In a robot's wrist a short shaft carries the tool-roll drive across the bend axis, with a bevel gear at each end. Both gears are set by shims and must be held on the shaft from their own ends.

The stack that it carries, bored 20 mm (the spacer 21), in order from the first gear's outer face:
- gear, 0 to 24 mm
- shim, to 25
- ball bearing 6004, to 37
- spacer, to 67
- ball bearing 6004, to 79
- shim, to 80
- gear, to 104

The shims are listed at 1 mm; each is picked from 0.5 to 1.5 mm to set its gear's mesh. Each gear has a square-ended 6 × 6 × 22 key. Torque is 22 N m and 55 at peak, in both directions. The shaft runs in grease; 300 are needed a year.

Since gears, shims and bearings all have the same bore, and the spacer clears it, the shaft can be one plain cylinder. It is turned from 42CrMo4 and ground centreless to k5, 20.002 to 20.011 mm, a light press for gears and bearings. No shoulder is needed: the end screws pull the whole stack together, and the spacer takes their force past the balls.

The length does the rest. At 102 mm the shaft is 2 mm shorter than the stack. At the first gear it ends flush, so that washer seats on the shaft and acts as the shoulder. At the other end the gear stands 2 mm proud, and its washer clamps the stack.

A shaft of 103 mm would fail with the thinnest shims. With two of 0.5 mm the stack is 103 mm long too, so the second washer would meet the shaft and leave the gear loose. At 102 mm the gear stands 1 to 3 mm proud, and the M8 × 20 screw still has 20 - 3 - 3 = 14 mm of thread. The keyway at that end is placed so that the key lies from 81 to 103 mm. It stands 1 mm out of the shaft, but never out of the gear; flush with the shaft's end, it would foul the thickest shims, which reach 24 + 1.5 + 54 + 1.5 = 81 mm.

Each end has an M8 thread and a keyway that runs out through the end face. The key's flank bears 55 / 0.01 / (2.5 × 22) = 100 MPa at peak. Where keyway and thread overlap, a ring of 13 mm outside and 8 inside stays whole; even alone it would see only about 150 MPa of shear.

CAD program (CadQuery, mm):

```python
"""Cross shaft. z runs from the apex of the first gear's pitch cone; that gear's outer face, 0 in the brief, lies at z = 18."""

import math
import cadquery as cq

LIGHT_PRESS = 0.012  # as drawn; the 20 mm shafts are ground to k5, 0.002 to 0.011 over
BORE = 20  # deep groove ball bearing 6004 C3
WASHER_WIDTH = 3  # shaft end washer DIN 440

# DIN 6885 key, form B: 40 MPa on its flank at rated torque, 99 at the peak
KEY_WIDTH, KEY_HEIGHT, KEY_LENGTH, KEY_SHAFT = 6, 6, 22, 3.5
KEY_SLOT = KEY_LENGTH + KEY_WIDTH

# M8 end screw: draws a gear onto its shaft through an end washer
SCREW_D, SCREW_PITCH, SCREW_LENGTH, SCREW_GRIP = 8, 1.25, 20, 4
SCREW_CORE = 6.8
END_GAP = SCREW_GRIP - WASHER_WIDTH  # the least, with both shims at 0.5 mm; the thread is deep enough for it
SEATED_GRIP = WASHER_WIDTH  # its washer lies on the shaft's end, as the shoulder of the stack

MITRE_FRONT = 18
ANGLE_BEVEL_FRONT = 48
SLANT_APEX = 170
SHIM_SPREAD = 1  # two shims of 0.5 mm make the stack so much shorter than two of 1 mm
CROSS_SHAFT = (MITRE_FRONT, SLANT_APEX - ANGLE_BEVEL_FRONT - SHIM_SPREAD - END_GAP)  # from, to


def tapped(z, grip, direction):
    """What a tapped hole takes away from its mouth at z, along +z or -z."""
    thread_depth = math.ceil(SCREW_LENGTH - grip + 1.5 * SCREW_PITCH)
    drill_depth = math.ceil(thread_depth + 2 * SCREW_PITCH)
    mouth = cq.Workplane("XY", origin=(0, 0, z))
    thread = mouth.circle(SCREW_D / 2).extrude(direction * thread_depth)
    drill = mouth.circle(SCREW_CORE / 2).extrude(direction * drill_depth, combine=False)
    return thread.union(drill)


def shaft_keyway(diameter, station):
    """A key lies on the +x side of a shaft along z."""
    return (
        cq.Workplane("YZ", origin=(diameter / 2 - KEY_SHAFT, 0, station))
        .slot2D(KEY_SLOT, KEY_WIDTH, 90)
        .extrude(2 * KEY_HEIGHT)
    )


def short_shaft_keys(start, end):
    """The second key stands out of the shaft by the least gap, which keeps it clear of the thickest shims."""
    return start + KEY_LENGTH / 2, end + END_GAP - KEY_LENGTH / 2


def short_shaft(start, end):
    shaft = (
        cq.Workplane("XY", origin=(0, 0, start))
        .circle((BORE + LIGHT_PRESS) / 2)
        .extrude(end - start)
        .faces("|Z")
        .edges()
        .chamfer(0.5)
    )
    for station in short_shaft_keys(start, end):
        shaft = shaft.cut(shaft_keyway(BORE, station))
    return shaft.cut(tapped(start, SEATED_GRIP, 1)).cut(tapped(end, SCREW_GRIP, -1))


result = short_shaft(*CROSS_SHAFT)
```
